- Body of a closed, fan-cooled 0.25 kW motor. Datum: middle of its length, on the motor axis; plus is toward the fan.
- Grips a steel stator core, 110.16 mm outside (110 u6), from -31 to +29 mm, and must still hold it at 110 °C.
- End shields seat at -56 and +56 mm with 110 mm spigots 3 mm long. Each has four M5 screws on a 124 mm circle, at top, bottom and sides.
- Terminal box on top: 65 mm square seat, 67 mm above the axis, centred at -15 mm, with four M4 screws on a 52 mm square. Leads rise to it from the winding head, between -52 and -33 mm.
- Rating plate 74 x 40 mm on one side, 66 mm from the axis, with two 3 mm pins 64 mm apart.
- Air is blown along the outside from the fan end. Dust and hosing.

Heat has to leave through the wall, so I choose aluminium, die-cast with a slide for each field of fins. The fins run lengthwise with the air and are 1.6 mm thick at their tips.

The bore is machined to 110 H7, which makes the core 0.16 mm tight as drawn, and 0.109 to 0.166 mm over both tolerances. At 110 °C aluminium outgrows steel by about 0.10 mm, so 0.06 mm of grip remains as drawn, but only about 0.01 mm at the loosest. That still presses on the core with 0.01 / 110 x 71,000 x 2.5 / 55 = 0.29 MPa, which at a friction of 0.1 holds about 33 N m against the motor's 1.7 N m. The 2.5 mm barrel wall is stretched by at most 0.166 / 110 x 71,000 = 107 MPa at 20 °C. A shoulder about 1 mm high stops the core at -31 mm.

The lead window, 30 x 11 mm, lies just in front of that shoulder, over the winding head. A hollow pedestal round it carries the terminal box.

Seven shield screws pass through lugs to nuts. The top front lug is tapped, since the pedestal leaves no room for a nut there. Two side fins are raised to carry the rating plate. Eight cored bosses can be tapped for bolt-on feet.

The part in FreeCAD (millimetres):

```python
"""Motor frame."""

import FreeCAD as App
import Part
from FreeCAD import Vector
import math

STOCK = 0.5
DRAFT = 1.5
LOOSE = 0.2
LEAD_IN = 0.6
LEAD_IN_ANGLE = 30
CORNERS = [(-1, -1), (1, -1), (1, 1), (-1, 1)]
QUARTERS = (0, 90, 180, 270)
X, Y, Z = Vector(1, 0, 0), Vector(0, 1, 0), Vector(0, 0, 1)

M4_DEPTH = 11
FRAME_Y, FRAME_HALF, FRAME_R, STATOR_R = 155, 56, 57.5, 55
LUG_R = 62
LUG_TIP = 67
LUG_W = 13.5
LUG_L = 8
SHIELD_SCREWS = [(LUG_R, 0), (0, LUG_R), (-LUG_R, 0), (0, -LUG_R)]  # x, z
FIN_L = 106
SIDE_FINS = [(0, 66, 72), (8.5, 66, 90), (17, 63.5, FIN_L), (25.5, 62, FIN_L), (34, 59, FIN_L)]  # offset, tip, length
UPRIGHT_FINS = [(0, 64, 72), (10, 64, 90), (19.5, 62.5, FIN_L), (29, 59, FIN_L)]
FOOT_YS, FOOT_X, FOOT_Z, FOOT_L, FOOT_H = (-22, 26), 52, 41, 18, 14
PEDESTAL_Y, PEDESTAL_Z, PEDESTAL_W, WINDOW_Y, WINDOW = -15, 67, 65, -22, (30, 11)
PEDESTAL_WALL, PEDESTAL_CROSS = 4, 42
PEDESTAL = Vector(0, PEDESTAL_Y, PEDESTAL_Z)
BOX_SCREWS = [(26 * i, 26 * j) for i, j in CORNERS]
SHIELD_SPIGOT = 3
CORE_Y = 124
SHOULDER_Y = CORE_Y - FRAME_Y
SPIGOT_SEAT = (-FRAME_HALF - LOOSE, SHIELD_SPIGOT + 0.8 - FRAME_HALF)
FRAME_ROOM = [(STATOR_R - STOCK, -FRAME_HALF - 1), (STATOR_R - 1.1, SHOULDER_Y - 1), (STATOR_R - 0.25, FRAME_HALF + 1)]  # radius, y
MOTOR_PLATE = (74, 40)
PLATE_SEAT = Vector(SIDE_FINS[0][1], 3, 0)
RIVETS, RIVET_D, RIVET_L = [(-32, 0), (32, 0)], 3, 6  # y, z from the middle of the seat


def rectangle(width, length):
    return [(i * width / 2, j * length / 2) for i, j in CORNERS]


def outline(corners, blend, inset, z):
    """A wire at height z through square corners, given counterclockwise, that are rounded and then moved inward."""
    points = []
    for i, corner in enumerate(corners):
        p = Vector(*corner, z)
        u = (Vector(*corners[i - 1], z) - p).normalize()
        v = (Vector(*corners[(i + 1) % len(corners)], z) - p).normalize()
        turn = v.cross(u).z  # 1 at an outer corner, -1 at an inner one
        p = p + (u + v) * (turn * inset)
        r = blend - turn * inset if blend else 0
        points.append((p + u * r, p + (u + v) * (r * (1 - math.sqrt(0.5))), p + v * r))
    edges = []
    for i, (start, middle, end) in enumerate(points):
        if blend:
            edges.append(Part.Arc(start, middle, end).toShape())
        edges.append(Part.LineSegment(end, points[(i + 1) % len(points)][0]).toShape())
    return Part.Wire(edges)


def tapered(corners, depth, taper, blend=0):
    """A block from z = 0 down to -depth that narrows downward by the taper."""
    inset = depth * math.tan(math.radians(taper))
    return Part.makeLoft([outline(corners, blend, 0, 0), outline(corners, blend, inset, -depth)], True, True)


def tapered_pin(r, depth, taper, point, direction):
    return Part.makeCone(r, r - depth * math.tan(math.radians(taper)), depth, point, direction)


def placed(shape, angle, x, y, z):
    """Turns a shape about the y axis, then moves it."""
    return shape.rotated(Vector(0, 0, 0), Y, angle).translated(Vector(x, y, z))


def frame_fin(offset, tip, length):
    """A tapered cooling fin along y that stands from inside the barrel to z = tip."""
    root = (STATOR_R ** 2 - offset ** 2) ** 0.5
    blade = tapered(rectangle(1.6, length), tip - root, -DRAFT)
    ends = [e for e in blade.Edges
            if abs(e.CenterOfMass.z) < 0.01 and abs(e.CenterOfMass.y) > length / 2 - 0.01]
    return blade.makeFillet(3, ends).translated(Vector(0, 0, tip))


def pedestal_opening():
    a, b = PEDESTAL_W / 2 - PEDESTAL_WALL, PEDESTAL_CROSS / 2
    return [(a, b), (b, b), (b, a), (-b, a), (-b, b), (-a, b),
            (-a, -b), (-b, -b), (-b, -a), (b, -a), (b, -b), (a, -b)]


def cast_motor_frame():
    end, top = FRAME_HALF + STOCK, PEDESTAL + Vector(0, 0, STOCK)

    # bosses for bolt-on feet, between two fins
    corner = placed(frame_fin(42.5, 48.5, FIN_L), 90, 0, 0, 42.5)
    foot = tapered(rectangle(FOOT_H, FOOT_L), 13, -DRAFT)
    corner = corner.multiFuse([placed(frame_fin(39, 49, FIN_L), 0, 39, 0, 0),
                               *[placed(foot, 90, FOOT_X, y, FOOT_Z) for y in FOOT_YS]]).removeSplitter()
    corner = corner.cut([tapered_pin(2.6, 9, 3, Vector(FOOT_X, y, FOOT_Z), -X) for y in FOOT_YS])
    gusset_y = FOOT_YS[0] - FOOT_L / 2
    gusset = Part.makePolygon([Vector(x, gusset_y, z) for x, z in
                               [(39, 42.5), (47.5, 42.5), (50, 47.6), (39, 48), (39, 42.5)]])
    corner = corner.fuse(Part.makeLoft([gusset, Part.Vertex(39, FOOT_YS[0] - 24, 42.5)], True)).removeSplitter()
    corners = [corner, corner.mirror(Vector(0, 0, 0), X)]

    lug = tapered(rectangle(LUG_W - 0.5, LUG_L), 12, -1)
    sides = [e for e in lug.Edges
             if abs(e.CenterOfMass.z) < 0.01 and abs(e.CenterOfMass.x) > (LUG_W - 0.5) / 2 - 0.01]
    lug = lug.makeFillet(3, sides).translated(Vector(0, 0, LUG_TIP))

    # Hollow pedestal of the terminal box, on the barrel
    frame = tapered(rectangle(PEDESTAL_W, PEDESTAL_W), 22, -1, 5).translated(top)
    frame = frame.cut(tapered(pedestal_opening(), 22, 2, 3).translated(top))
    frame = frame.fuse(Part.makeCylinder(FRAME_R, 2 * end, Vector(0, -end, 0), Y)).removeSplitter()
    frame = frame.cut(tapered(rectangle(*WINDOW), 17, 2, 4).translated(top + Vector(0, WINDOW_Y, 0)))
    frame = frame.cut([tapered_pin(1.6, 13, DRAFT, top + Vector(x, y, 0), -Z) for x, y in BOX_SCREWS])
    frame = frame.multiFuse([tapered_pin(3, 10, -2, PLATE_SEAT + Vector(0, y, z), -X) for y, z in RIVETS])
    frame = frame.removeSplitter()
    rest = frame_fin(SIDE_FINS[2][0], PLATE_SEAT.x, MOTOR_PLATE[0])  # two fins rise to carry the rating plate
    frame = frame.multiFuse([placed(rest, 90, 0, PLATE_SEAT.y, s * SIDE_FINS[2][0]) for s in (-1, 1)])
    frame = frame.removeSplitter()

    # Fins: level at the sides, upright below and behind the pedestal; lugs for the shield screws
    parts = []
    for at, tip, length in SIDE_FINS:
        blade = frame_fin(at, tip, length)
        parts += [placed(blade, way, 0, 0, z) for z in {at, -at} for way in (90, -90)]
    for at, tip, length in UPRIGHT_FINS:
        below, behind = frame_fin(at, tip, length), frame_fin(at, tip, length / 2 - 16)
        for x in {at, -at}:
            parts += [placed(below, 180, x, 0, 0), placed(behind, 0, x, length / 4 + 8, 0)]
    parts += [placed(lug, a, 0, s * (FRAME_HALF - LUG_L / 2 + 0.15), 0) for s in (-1, 1) for a in QUARTERS]
    parts.append(lug.translated(Vector(0, LUG_L - FRAME_HALF - 2, -1.5)))
    parts += corners + [placed(c, 180, 0, 0, 0) for c in corners]
    frame = frame.multiFuse(parts).removeSplitter()

    room = [Part.makeCone(r0, r1, y1 - y0, Vector(0, y0, 0), Y)
            for (r0, y0), (r1, y1) in zip(FRAME_ROOM, FRAME_ROOM[1:])]
    return frame.cut(room + [Part.makeCone(1.9, 1.5, 9.5, Vector(0, -end, LUG_R), Y)])


frame = cast_motor_frame().common(
    Part.makeBox(3 * LUG_R, 2 * FRAME_HALF, 3 * LUG_R, Vector(-1.5 * LUG_R, -FRAME_HALF, -1.5 * LUG_R)))

lead_in = LEAD_IN / math.tan(math.radians(LEAD_IN_ANGLE))
tools = [
    Part.makeCylinder(STATOR_R, FRAME_HALF - SHOULDER_Y, Vector(0, SHOULDER_Y, 0), Y),
    Part.makeCone(STATOR_R, STATOR_R + LEAD_IN, lead_in, Vector(0, FRAME_HALF - lead_in, 0), Y),
    Part.makeCylinder(STATOR_R, SPIGOT_SEAT[1] - SPIGOT_SEAT[0], Vector(0, SPIGOT_SEAT[0], 0), Y),
]
for x, z in SHIELD_SCREWS:
    tools.append(Part.makeCylinder(5.5 / 2, LUG_L + 1, Vector(x, FRAME_HALF, z), -Y))
    d = 5 if z > 0 else 5.5  # tapped: the pedestal leaves no room for a nut
    tools.append(Part.makeCylinder(d / 2, LUG_L + 1, Vector(x, -FRAME_HALF, z), Y))
tools.append(Part.makeBox(PEDESTAL_W + 4, PEDESTAL_W + 0.2, 5,
                          PEDESTAL - Vector((PEDESTAL_W + 4) / 2, (PEDESTAL_W + 0.2) / 2, 0)))
tools += [Part.makeCylinder(4 / 2, M4_DEPTH, PEDESTAL + Vector(x, y, 0), -Z) for x, y in BOX_SCREWS]
tools += [Part.makeCylinder(RIVET_D / 2, RIVET_L, PLATE_SEAT + Vector(0, y, z), -X) for y, z in RIVETS]

result = frame.cut(tools).removeSplitter()
Part.show(result)
```
